A boom's main member is a steel box section that lies below the line of its foot pin. A pair of these parts joins the two. Datum: the foot pin's axis, with the boom level.

- Pin housing: a steel boss of 66 mm diameter on the axis, 174 mm long, running through both parts.
- Box: S355, 100 mm wide and 120 mm deep. It starts 150 mm ahead, with its top 13 mm and its bottom 133 mm below the axis.
- The boom moves from 6° to 86° above the level.
- The bracket's base lies 98 mm below the pin. From 115 mm ahead of the pin it has a slot 130 mm wide, into which the boom sinks at 6°.
- Load: the lift cylinder presses the boom against its foot with up to 44 kN, shared by the pair.
- Six parts a year; indoors, painted.

Since the box lies off the pin's line, a flat plate on each of its sides is the simplest way to step up to the boss. I use 10 mm S355. The pair is then 120 mm wide, and passes the 130 mm slot with 5 mm each side.

The boss sits in a 66 mm hole. There, 44 kN on 2 x 66 x 10 mm presses with 33 MPa, and a rim of 13 mm runs round behind it for the weld.

From a 46 mm radius about the pin, the lower edge slopes down to the box. At 6° it clears the base by about 6 mm where the slot begins. The plate laps the box by 158 mm, so the seams are long. Its lower edge stays 10 mm above the box's underside, as a ledge for the weld.

The outline is all arcs and tangents, cut by laser. The hole needs no finish, as the boss is bored after welding.

The part in OpenSCAD (millimetres):

```openscad
// Foot cheek.

$fn = 96;

SHORT_KNEE_BASE = [560, -73];
SHORT_BOX = [120, 100, 5];
SHORT_SPAN = [150, 1340];
CHEEK_T = 10;
FOOT_BOSS_D = 66;  // the boss's outside

SHORT_MIDDLE = SHORT_KNEE_BASE[1];
SHORT_TOP = SHORT_MIDDLE + SHORT_BOX[0] / 2;
SHORT_BOTTOM = SHORT_MIDDLE - SHORT_BOX[0] / 2;

end = SHORT_SPAN[0] + 150;

// The face inside a band laid round circles [x, y, r].
module belt(circles) {
    hull()
        for (c = circles)
            translate([c[0], c[1]])
                circle(r = c[2]);
}

linear_extrude(height = CHEEK_T)
    difference() {
        belt([
            [0, 0, 46],
            [SHORT_SPAN[0], SHORT_BOTTOM + 30, 20],
            [end, SHORT_BOTTOM + 18, 8],
            [end, SHORT_TOP - 18, 8]
        ]);
        circle(d = FOOT_BOSS_D);
    }
```
